- Number: 300 a year, one on each small quadcopter.
- Job: a seat that keeps the flight pack from sliding on the top plate while a strap pulls it down.
- Datum: the point amid the four rotors, on the plate's centre line; x across and y aft. The plate is flat and 33 mm wide at its narrowest.
- Pack: 78 x 38 mm underneath, 220 g, soft-wrapped, centred at y = 25 mm.
- Screw heads, 5.7 mm across and 1.65 mm high, stand at x = ±15, y = 30 and at x = ±14, y = 77. The pack must not touch them.
- A camera pedestal ends at y = -27.
- Load: 17 N in any direction at 8 g.
- Outdoors, with sun and grit.

Sliding and the screw heads are the two problems. EPDM grips the pack's wrap and stands sunlight. It is die-cut from 3 mm sheet, since every feature goes straight through. At 3 mm the pack rides 1.35 mm above the heads before the rubber squeezes.

The pad is 31 mm wide, which leaves a 1 mm margin on the narrowest part of the plate. It runs from y = -12 to 71, under nearly all of the pack's length, and stops 3 mm short of the rear heads. Two side notches, 8 mm long, clear the middle ones.

Eight slots, 3 mm wide, lie under the front half. They give the soft wrap edges to press into. They slant at 35 degrees, so the edges resist both fore-and-aft and sideways sliding.

The model, in OpenSCAD:

```openscad
// Battery pad.

$fn = 96;

mid_post = [15, 30];
battery_pad_w = 31;
battery_pad_t = 3;
battery_pad_y = [-12, 71];

// slanted slots in the battery pad
tread_w = 3;
tread_x = [4, 10.5];
tread_y = -7;
tread_pitch = 8.5;
tread_slant = 35;
treads = 4;

notch_r = 4;         // from the post's centre to the notch's walls
pad_corner_r = 4;
notch_corner_r = 3;
notch_mouth_r = 1;

module rounded(r) {
    offset(r = r) offset(delta = -r) children();
}

// Notched round the screws of the middle standoffs.
module battery_pad_outline() {
    rounded(notch_mouth_r)
        difference() {
            rounded(pad_corner_r)
                translate([-battery_pad_w / 2, battery_pad_y[0]])
                    square([battery_pad_w, battery_pad_y[1] - battery_pad_y[0]]);
            for (side = [0, 1])
                mirror([side, 0])
                    rounded(notch_corner_r)
                        translate(mid_post - [notch_r, notch_r])
                            square([4 * notch_r, 2 * notch_r]);
        }
}

module tread() {
    inner = tread_x[0];
    outer = tread_x[1];
    hull() {
        translate([inner, 0]) circle(d = tread_w);
        translate([outer, (outer - inner) * tan(tread_slant)]) circle(d = tread_w);
    }
}

linear_extrude(height = battery_pad_t)
    difference() {
        battery_pad_outline();
        for (side = [0, 1], k = [0 : treads - 1])
            mirror([side, 0])
                translate([0, tread_y + tread_pitch * k])
                    tread();
    }
```
